A 2.2 GHz command antenna has to stand 114 mm above a satellite's deck. This piece carries it. One a year; heights are from the deck.

- Deck: 5 mm thick, with a 10 mm hole on the axis and three M4 screws from below on a 34 mm circle.
- Feed line: 9.5 mm thick, hangs down the axis and out through the deck. Its M6 nose, 16 mm long, ends at 117 and must be held there and earthed.
- Plastic antenna cover: 31.6 mm bore, 39.6 mm outside at its foot. It stands at 114, centred and bonded, and its inside must be vented.
- A protective cap, 68 mm across, also stands at 114.
- The antenna needs metal at least 70 mm across beneath it.
- Launch gives 12 g. The antenna weighs about 0.1 kg.

The feed line runs down the middle, so the mast is a tube: 46 mm outside, with a 20 mm bore. It is turned from 6061-T6 in two chuckings.

At the foot, a flange 64 mm across spreads the load on the thin deck. The three M4 threads run 12 mm up into the tube's thick wall.

The top face at 114 is 78 mm across, enough for the cap and for the antenna's ground. It widens downward to 84 mm, above a 100 mm flange.

A solid plug closes the bore from 101 to 117. Its 6 mm hole, threaded, holds and earths the whole 16 mm nose. The last 3 mm stand up as a boss, 31.4 mm across, which centres the plastic cover while its glue sets. A 2 mm hole beside the feed lets the cover's air out.

At about 0.8 kg, the wide solid top makes it heavy for its job.

CAD program (build123d, mm):

```python
"""Command mast."""

import math
from build123d import *

PITCH = {3: 0.5, 4: 0.7, 5: 0.8, 6: 1, 8: 1.25, 10: 1.5, 12: 1.75}
CLEAR = {3: 3.4, 4: 4.5, 5: 5.5, 6: 6.6, 8: 8.5, 10: 11, 12: 13}
VENT_D = 2
MAST_D, MAST_BORE, MAST_BASE, MAST_CIRCLE = 46, 20, (64, 5), 34
MAST_TOP = {"command": (100, 84, 114), "helix": (90, 90, 98), "telemetry": (66, 92, 104)}  # flange, from, to
COMMAND_TIER = (84, 78, 21)  # the upper tier of that mast's seat: foot, top, height
RADOME_BORE = 31.6
MAST_BOSS = 3
FEED_NOSE = (6, 16)
RADOME_SCREW_CIRCLE = 56  # under the helix mast's flange
HANGING = (Align.CENTER, Align.CENTER, Align.MAX)
UP, DOWN = (0, 0, 1), (0, 0, -1)


def facing(point, outward):
    """A place on a face whose normal is outward."""
    return Location(Plane(point, z_dir=outward))


def polar(radius, angle):
    return radius * math.cos(math.radians(angle)), radius * math.sin(math.radians(angle))


def circle(diameter, count, start=0, about=(0, 0)):
    points = [polar(diameter / 2, start + 360 * i / count) for i in range(count)]
    return [(about[0] + x, about[1] + y) for x, y in points]


def level(points, z, outward=UP):
    return [facing((x, y, z), outward) for x, y in points]


def drill(places, d, depth):
    with Locations(*places):
        Cylinder(d / 2, depth, align=HANGING, mode=Mode.SUBTRACT)


def tap(places, d, depth):
    """Blind threads, drilled three pitches deeper."""
    drill(places, d, depth)
    drill(places, round(d - PITCH[d], 1), depth + 3 * PITCH[d])


def turn(points):
    """Revolves an outline of (diameter, z) about z."""
    with BuildSketch(Plane.XZ) as outline:
        Polygon(*[(d / 2, z) for d, z in points], align=None)
    revolve(outline.sketch, Axis.Z)


def sleeve(outside, bore, z0, z1):
    turn([(bore, z0), (outside, z0), (outside, z1), (bore, z1)])


def spool(bore, base, waist, top, height):
    """A tube between two flanges, each given as (diameter, thickness)."""
    turn([(bore, 0), (base[0], 0), base, (waist, base[1]), (waist, height - top[1]), (top[0], height - top[1]), (top[0], height), (bore, height)])


kind = "command"

flange, low, high = MAST_TOP[kind]
with BuildPart() as mast:
    if kind == "command":
        foot, top, tier = COMMAND_TIER
        spool(MAST_BORE, MAST_BASE, MAST_D, (flange, high - tier - low), high - tier)
        turn([(MAST_BORE, high - tier), (foot, high - tier), (top, high), (MAST_BORE, high)])
    else:
        spool(MAST_BORE, MAST_BASE, MAST_D, (flange, high - low), high)
    sleeve(RADOME_BORE - 0.2, FEED_NOSE[0], high + MAST_BOSS - FEED_NOSE[1], high + MAST_BOSS)
    tap(level(circle(MAST_CIRCLE, 3), 0, DOWN), 4, 12)
    drill(level([(MAST_BORE / 2 - 2.5, 0)], high + MAST_BOSS), VENT_D, FEED_NOSE[1])  # vents the radome
    if kind == "helix":
        drill(level(circle(RADOME_SCREW_CIRCLE, 3), high), CLEAR[3], high - low)

result = mast.part
```
